Turned by hand from below, this part clamps a camcorder to the platform of a motorized head. Taking the underside of the platform's floor as zero, the floor is 2.5 mm thick with a slot 6.7 mm wide, along which the part slides for balance; a rubber pad on it has its top at 4 mm and leaves a 9.4 mm wide opening, and above that comes the camera's 1/4-20 UNC socket, at least 5.5 mm deep. A 34 mm plastic knob with a 13 mm hub bears on the floor from below, reaches down to −12 mm and must turn the part with 0.5 N m and pull it down. It must not drop out when no camera is fitted; indoors, 3,000 a year.

A camera thread is tightened thousands of times, so this is turned steel, nickel-plated.

The 1/4-20 end stands 4.5 mm above the pad: about three turns of full thread, and 1 mm short of the shallowest socket's bottom. Below it the same 6.35 mm diameter slides in the slot.

The knob is moulded round the lower end. A 6.8 mm knurl, 7 mm long, takes the torque, and a 10 mm head under the knob's web takes the pull, so the plastic is pressed and not peeled.

To keep the screw captive, a groove just above the floor takes an E-clip, 9 mm across, which fits in the pad's opening. At 4 mm the groove is the weakest section. With 0.5 N m the clamping force is about 0.5 / (0.2 × 0.00635) = 390 N, or 31 MPa of tension, with 40 MPa of shear from twisting, which steel carries easily.

CAD program (FreeCAD, mm):

```python
"""Camera screw. 1/4-20 UNC, standing 4.5 over the pad; the knob is moulded round its knurl, and an E-clip keeps it. The underside of the platform's floor is at z = 11."""

import FreeCAD as App
import Part
from FreeCAD import Vector

THREAD_LEAD = 0.6
CLIP_GROOVE_D, CLIP_GROOVE_W = 4, 0.75  # DIN 6799
TRIPOD_D = 6.35
PLATFORM_TOP = 14.5
PLATFORM_T = 3.5
PAD_T = 1.5
PAD_TOP = 15
PAD_SEAT = PAD_TOP - PAD_T
KNOB_BORE = 6.8
KNOB_SEAT = 2.5


def spin(points):
    """Revolves (radius, z) points about Z."""
    outline = [Vector(x, 0, z) for x, z in points]
    face = Part.Face(Part.makePolygon(outline + outline[:1]))
    return face.revolve(Vector(0, 0, 0), Vector(0, 0, 1), 360)


CAMERA_HEAD_D, CAMERA_HEAD_Z, CAMERA_GROOVE = 10, 0.5, (PAD_SEAT + 0.15, PAD_SEAT + 0.15 + CLIP_GROOVE_W)
CAMERA_SCREW_TIP, KNURL_TOP = PAD_TOP + 4.5, PLATFORM_TOP - PLATFORM_T - 1.5

r, knurl, head, groove, (z0, z1) = TRIPOD_D / 2, KNOB_BORE / 2, CAMERA_HEAD_D / 2, CLIP_GROOVE_D / 2, CAMERA_GROOVE
result = spin([(0, CAMERA_HEAD_Z), (head, CAMERA_HEAD_Z), (head, KNOB_SEAT), (knurl, KNOB_SEAT), (knurl, KNURL_TOP), (r, KNURL_TOP), (r, z0), (groove, z0), (groove, z1), (r, z1),
               (r, CAMERA_SCREW_TIP - THREAD_LEAD), (r - THREAD_LEAD, CAMERA_SCREW_TIP), (0, CAMERA_SCREW_TIP)])

Part.show(result)
```
